One half of a car's cargo basket hangs on the vertical side of a 50.8 mm square beam through this part, which must fit the left or right side alike. Measured from the middle of the joint, four M10 × 80 bolts pass at ±66.5 and ±199.5 mm, 12.7 mm below the beam's top; each goes through one such part on either side of the beam, then 4.2 mm of washers and an 8.4 mm nut. Five 19.05 mm square tubes are welded end-on to its outer face at 0, ±120 and ±236.5 mm, centred on the bolts' height, and bring 1,112 N of cargo that triples on bad roads, while ties 107 mm higher keep the half from sagging; 40,000 are needed a year, for outdoor use.

A flat bar of S355, 492 × 25.4 × 6.35 mm, does this with two cheap operations: a press punches the four 11 mm holes in one stroke, then the bar is cropped to length. The pattern is symmetric, so a half turn makes a right-hand bar a left-hand one.

The height puts the bar's top level with the beam's and leaves 3.2 mm above and below each tube for the weld. The length ends flush with the outer tubes. The nearest tube is 22 mm from a hole's edge, clear of the bead.

Thickness is a compromise. Beam, two bars, washers and nut take 76.1 mm of the 80 mm bolt, and each extra millimetre of bar costs two of thread. The outer tubes sit 37 mm beyond the last bolts and bend the bar there. I estimate 285 MPa at a hole under the tripled load, which a proof load must confirm.

CAD program (OpenSCAD, mm):

```openscad
// Mounting bar.

$fn = 96;

basket_w = 492;
bar_t = 6.35;
bar_h = 25.4;
m10_count = 4;
m10_pitch = 133;  // symmetric, so that one half fits either side
m10_hole = 11;
m10_y = [for (i = [0 : m10_count - 1]) (i - (m10_count - 1) / 2) * m10_pitch];

eps = 0.1;

difference() {
    translate([-bar_t, -basket_w / 2, -bar_h / 2])
        cube([bar_t, basket_w, bar_h]);

    for (y = m10_y)
        translate([-bar_t - eps, y, 0])
            rotate([0, 90, 0])
                cylinder(d = m10_hole, h = bar_t + 2 * eps);
}
```
